Torque has to pass from a standard servo to a decoy's neck spindle, 0.3 N m steady and 0.83 N m at stall, without putting any of the head's weight on the servo. Heights count from the end of the servo's shaft, which has a 25-tooth spline 5.9 mm across, a collar 3.8 mm below its end and a thread for an M3 x 12 screw. The spindle's lower end is at 2.3 mm, and it offers a hexagonal socket, 7.25 mm across flats at 8.5 mm height and widening downward by 0.55 degrees a side, closed at 12 mm; the two are joined blind from below, and 3,000 are needed a year.

A hexagon that slides into the spindle passes torque and leaves the height free. It is 7 mm across flats and ends at 8.5 mm, which leaves room for the screw head under the socket's roof. At stall it presses on each flat about 1.8 mm from the flat's middle, with 830 / (6 x 1.8) = 77 N.

Clearance is 0.125 mm a side, and the hexagon has the socket's draft, so the gap is even along its length. That gap allows nearly 4 degrees of free turn each way, the price of a joint that goes together blind. The top edge is chamfered to find the socket.

Below the hexagon is a 10 mm hub with the spline inside, about 2 mm thick outside the teeth. It stops 0.8 mm above the servo's collar and 0.8 mm below the spindle, so it rubs on neither. PA6 is tough enough for the fine teeth. It is injection moulded, and a single core pin forms the spline and the screw's hole.

CAD program (build123d, mm):

```python
"""Horn. Takes the servo's spline, and keys into the spindle with a hexagon that carries no weight.
z = 0 is 4.5 mm above the end of the servo's shaft."""

import math
from build123d import *

DRAFT, BORE_DRAFT = 1, 0.55
SCREW_CLEAR = 3.2
HEX_AF = 7
HEX_TOP = 4
SPLINE_D, SPLINE_ROOT, SPLINE_TEETH, SPLINE_H, SPLINE_TOP = 5.9, 5.3, 25, 3.8, -4.5  # standard servo spline, 25 T
HORN_D = 10
HORN_FLOOR = 1.5
SPLINE_PLAY = 0.02
BASE = (Align.CENTER, Align.CENTER, Align.MIN)
TOP = (Align.CENTER, Align.CENTER, Align.MAX)


def lean(height, angle=DRAFT):
    """How far a drafted wall leans over that height."""
    return height * math.tan(math.radians(angle))


def spline(play=0):
    with BuildSketch() as teeth:
        Polygon(*(Vector((SPLINE_ROOT if k % 2 else SPLINE_D) / 2 + play, 0).rotate(Axis.Z, 180 * k / SPLINE_TEETH) for k in range(2 * SPLINE_TEETH)), align=None)
    return teeth.sketch


foot, shoulder = SPLINE_TOP - SPLINE_H + 0.8, SPLINE_TOP + HORN_FLOOR
with BuildPart() as horn:
    with Locations((0, 0, foot)):
        Cone(HORN_D / 2, HORN_D / 2 - lean(shoulder - foot), shoulder - foot, align=BASE)
    with BuildSketch(Plane.XY.offset(shoulder)):
        RegularPolygon(HEX_AF / 2 + lean(HEX_TOP - shoulder, BORE_DRAFT), 6, major_radius=False)
    extrude(amount=HEX_TOP - shoulder, taper=BORE_DRAFT)
    chamfer(horn.faces().sort_by(Axis.Z)[-1].edges(), 0.5)
    extrude(Pos(0, 0, foot) * spline(SPLINE_PLAY), amount=SPLINE_TOP - foot, dir=(0, 0, 1), mode=Mode.SUBTRACT)
    with Locations((0, 0, HEX_TOP)):
        Cone(SCREW_CLEAR / 2 + lean(HEX_TOP - SPLINE_TOP), SCREW_CLEAR / 2, HEX_TOP - SPLINE_TOP, align=TOP, mode=Mode.SUBTRACT)

result = horn.part
```
